This part plugs a flask's centre neck, guides a stirrer shaft and carries the shaft's seal. Heights are from the small end of the socket.

- Socket: 1:10 taper, 26.0 mm across at 0 and 29.2 mm at 32. It must seal 0.01 to 1.25 bar absolute, clamped in place whenever the flask is above atmospheric pressure, and come free with 50 N once unclamped.
- Shaft: 10 mm h9, 400 rpm, no grease, entering from below.
- Gasket: 45° cone, 13 mm across at 54.5, widening to a 14.5 mm hub; its 16.5 mm flange starts at 62.0. It presses down with up to 280 N.
- Pressure ring: 18.7 to 22 mm across, must be stopped at 61.5.
- Cap: GL 25 thread, 25 × 3.5. Its 34 mm mouth comes down to 47.4. Thrust 400 N, twist 1 N·m, held against by the other hand.
- At most 46 mm across.
- Acetone, dichloromethane, hydrochloric acid; -10 to +180 °C.
- 3,000 a year.

Acid, solvents and a dry shaft point to PTFE. It cannot be injection moulded, so I turn it from rod in two chuckings.

Two rings, 0.2 mm proud of the cone, touch the glass at 26.5 and 28.5 mm diameter. Their 0.4 mm lands seal under a light push and leave little area to stick. Friction alone is no safe hold against pressure: at 1.25 bar absolute the flask lifts the plug with about 13 N, so the user must clamp it in the socket. The 41 mm collar starts at 36, 4 mm clear of the socket, and stands out past the cap so a hand can hold it. Its 64 grooves are milled afterwards.

The bearing is 10.1 mm for 21 mm. At -10 °C PTFE shrinks by about 0.06 mm there, so some play remains. Below it the bore is 10.3 mm, because a hot cone held in glass grows partly inward.

Seat and bearing are cut in one chucking, which keeps gasket and shaft in line. The 14.7 mm recess leaves 3.4 mm under the thread's 21.5 mm root. A 21 mm relief lets the threading tool run out above the collar.

CAD program (CadQuery, mm):

```python
"""Body."""

from math import radians, tan
import cadquery as cq

SHAFT_D = 10  # the user's stirrer shaft, h9
THREAD_D = 25
ROOT_R, EDGE = 0.5, 0.2  # inside corners and broken edges
CONE_D, CONE_L, TAPER = 29.2, 32, 0.1  # NS 29/32, ISO 383: the ring crests lie on this taper
RING_Z, RING_W, RING_H = (5, 25), 2.4, 0.2
RING_R, CREST_W = 3.7, 0.4  # flanks, and the narrow land on which a ring seals and is gauged
TIP_R = 0.6
COLLAR_Z, COLLAR_D, COLLAR_H, COLLAR_R = 36, 41, 10, 2
GROOVES, GROOVE_R, GROOVE_DEPTH = 64, 2.5, 0.2
NECK_TOP, THREAD_L, THREAD_LEAD = 61.5, 11, 1.8
RELIEF_D, RELIEF_RAMP = 21, 2  # run-out under the thread
BEARING_D, BEARING_Z, BEARING_LEAD = SHAFT_D + 0.1, 32, 1.5
BORE_D, BORE_LEAD = SHAFT_D + 0.3, 0.5  # clearance bore under the bearing
RECESS_D, SEAT_Z, SEAT_ANGLE = 14.7, 54.5, 45  # the gasket's foot stands at SEAT_Z in a conical seat
COLLAR_TOP = COLLAR_Z + COLLAR_H
FOOT_D = 13  # the cone from the foot out to the hub seals in the seat and centres the gasket


def slope(degrees):
    return tan(radians(degrees))


def crest_r(z):
    """Radius of the standard taper, z above the tip."""
    return (CONE_D - TAPER * (CONE_L - z)) / 2


def cone_r(z):
    """Radius of the cone between its rings."""
    return crest_r(z) - RING_H


def seat_z(d):
    """Height at which the gasket's seat is d across."""
    return SEAT_Z + (d - FOOT_D) / 2 / slope(SEAT_ANGLE)


def corners(body, *points):
    """The body's round edges at these (radius, height) points."""
    return body.edges("%CIRCLE").filter(
        lambda e: any(abs(e.radius() - r) < 1e-3 and abs(e.Center().z - z) < 1e-3 for r, z in points)
    )


bore, bearing, recess, thread, relief, collar = (d / 2 for d in (BORE_D, BEARING_D, RECESS_D, THREAD_D, RELIEF_D, COLLAR_D))
tip, thread_end = (cone_r(0), 0), NECK_TOP - THREAD_L
under, over = (cone_r(COLLAR_Z), COLLAR_Z), (relief, COLLAR_TOP)

section = cq.Workplane("XZ").moveTo(*tip)
for z in RING_Z:
    low, high = z - RING_W / 2, z + RING_W / 2
    section = (
        section.lineTo(cone_r(low), low)
        .radiusArc((crest_r(z), z), -RING_R)
        .lineTo(crest_r(z), z + CREST_W)
        .radiusArc((cone_r(high), high), -RING_R)
    )
section = section.polyline(
    [
        under, (collar, COLLAR_Z), (collar, COLLAR_TOP), over,
        (relief, thread_end - RELIEF_RAMP), (thread, thread_end),
        (thread, NECK_TOP - THREAD_LEAD), (thread - THREAD_LEAD, NECK_TOP),
        (recess + EDGE, NECK_TOP), (recess, NECK_TOP - EDGE),
        (recess, seat_z(RECESS_D)), (bearing, seat_z(BEARING_D)),
        (bearing, BEARING_Z), (bore, BEARING_Z - BEARING_LEAD),
        (bore, BORE_LEAD), (bore + BORE_LEAD, 0),
    ],
    includeCurrent=True,
).close()

body = section.revolve(360, (0, 0, 0), (0, 1, 0))
body = corners(body, tip).fillet(TIP_R)
body = corners(body, under, over).fillet(ROOT_R)
body = corners(body, (collar, COLLAR_Z), (collar, COLLAR_TOP)).fillet(COLLAR_R)

grooves = (  # grip grooves
    cq.Workplane("XY", origin=(0, 0, COLLAR_Z))
    .polarArray(collar + GROOVE_R - GROOVE_DEPTH, 180 / GROOVES, 360, GROOVES)
    .circle(GROOVE_R)
    .extrude(COLLAR_H)
)

result = body.cut(grooves)
```
